- First reduction of a robot's waist, 3 to 1, between motor pinion and reducer input.
- Pinion: 24 teeth, module 2, 20° pressure angle, 96 mm from the waist axis. Its teeth span 0 to 20 mm above the seat.
- Seat (the datum): the end of the reducer's input shaft, 84 mm across, with six M5 threads on a 70 mm circle.
- A fixed cable tube, 50 mm outside, passes through the middle.
- Room: 176 mm across, from 12 mm below the seat to 26 mm above it.
- Peak torque on this gear is 35 N m, at up to 990 rpm, reversing constantly. Play here shows at the torch.
- Runs in grease. 120 a year; our shop cannot grind teeth.

Three times 24 gives 72 teeth, and 2 × (24 + 72) / 2 matches the 96 mm centre distance. The gear is then 148 mm across its tips.

Strength is no problem. 35 N m at a 72 mm radius is 486 N, and with 16 mm of face in mesh the root sees roughly 486 / (16 × 2 × 0.43) = 35 MPa. Wear and play matter more, so it is 16MnCr5, turned, hobbed and case-hardened. A gear maker hones the flanks.

The rim reaches 3 mm down over the input shaft's end. This 84 mm register is ground and centres the gear, so the M5 screws only clamp. Teeth are 19 mm wide over all. Inside the rim the gear is dished to a 10 mm web, which sinks the screw heads below the rim's top. The 56 mm bore clears the cable tube by 3 mm all round.

The model, in CadQuery:

```python
"""Centre gear."""

import math
import cadquery as cq

CLEARANCE = {2: 2.4, 3: 3.4, 4: 4.5, 5: 5.5, 6: 6.6, 8: 9, 10: 11, 12: 13.5}
REDUCER_END = 84
REDUCER_END_CIRCLE = 70
MODULE, TEETH = 2, 72
BACKLASH = 0.04  # of the module, on each gear
PILOT_DEEP = 3
WAIST_WHEEL_WIDE = 19
WAIST_WHEEL_WEB = 10
WAIST_WHEEL_BORE = 56
WAIST_WHEEL_RIM = 12
SCREW_SIZE, SCREW_COUNT = 5, 6


def polar(radius, angle):
    return radius * math.cos(angle), radius * math.sin(angle)


def tooth_space(module, teeth):
    """One flank of an involute tooth that stands on +x: points (radius, half angle) from the root to the tip."""
    pitch = module * teeth / 2
    base, root, tip = pitch * math.cos(math.radians(20)), pitch - 1.25 * module, pitch + module

    def roll(r):
        a = math.acos(min(base / r, 1))
        return math.tan(a) - a

    half = (math.pi / 2 - BACKLASH) / teeth + roll(pitch)
    return [(r, half - roll(r)) for r in (root, pitch - 0.2 * module, tip)]


def cut_teeth(blank, module, teeth, z0, z1):
    """Takes the tooth spaces out of the blank."""
    flank, step = tooth_space(module, teeth), math.tau / teeth
    one = [polar(r, a) for r, a in flank]
    other = [polar(r, step - a) for r, a in flank]
    clear = polar(flank[-1][0] + module, step / 2)
    space = (
        cq.Workplane("XY", origin=(0, 0, z0))
        .moveTo(*one[0])
        .threePointArc(one[1], one[2])
        .lineTo(*clear)
        .lineTo(*other[2])
        .threePointArc(other[1], other[0])
        .close()
        .extrude(z1 - z0)
    )
    spaces = [space.val().rotate((0, 0, 0), (0, 0, 1), 360 * k / teeth) for k in range(teeth)]
    return blank.cut(cq.Workplane("XY").newObject(spaces))


tip, top = MODULE * (TEETH + 2) / 2, WAIST_WHEEL_WIDE - PILOT_DEEP

# A wheel that is centred on a reducer's input end, dished inside its rim
profile = [
    (WAIST_WHEEL_BORE / 2, 0),
    (REDUCER_END / 2, 0),
    (REDUCER_END / 2, -PILOT_DEEP),
    (tip, -PILOT_DEEP),
    (tip, top),
    (tip - WAIST_WHEEL_RIM, top),
    (tip - WAIST_WHEEL_RIM, WAIST_WHEEL_WEB),
    (WAIST_WHEEL_BORE / 2, WAIST_WHEEL_WEB),
]
gear = cq.Workplane("XZ").polyline(profile).close().revolve(360, (0, 0), (0, 1))
gear = cut_teeth(gear, MODULE, TEETH, -PILOT_DEEP, top)

# Clearance holes
screw_holes = (
    cq.Workplane("XY")
    .polarArray(REDUCER_END_CIRCLE / 2, 0, 360, SCREW_COUNT)
    .circle(CLEARANCE[SCREW_SIZE] / 2)
    .extrude(WAIST_WHEEL_WEB)
)
result = gear.cut(screw_holes)
```
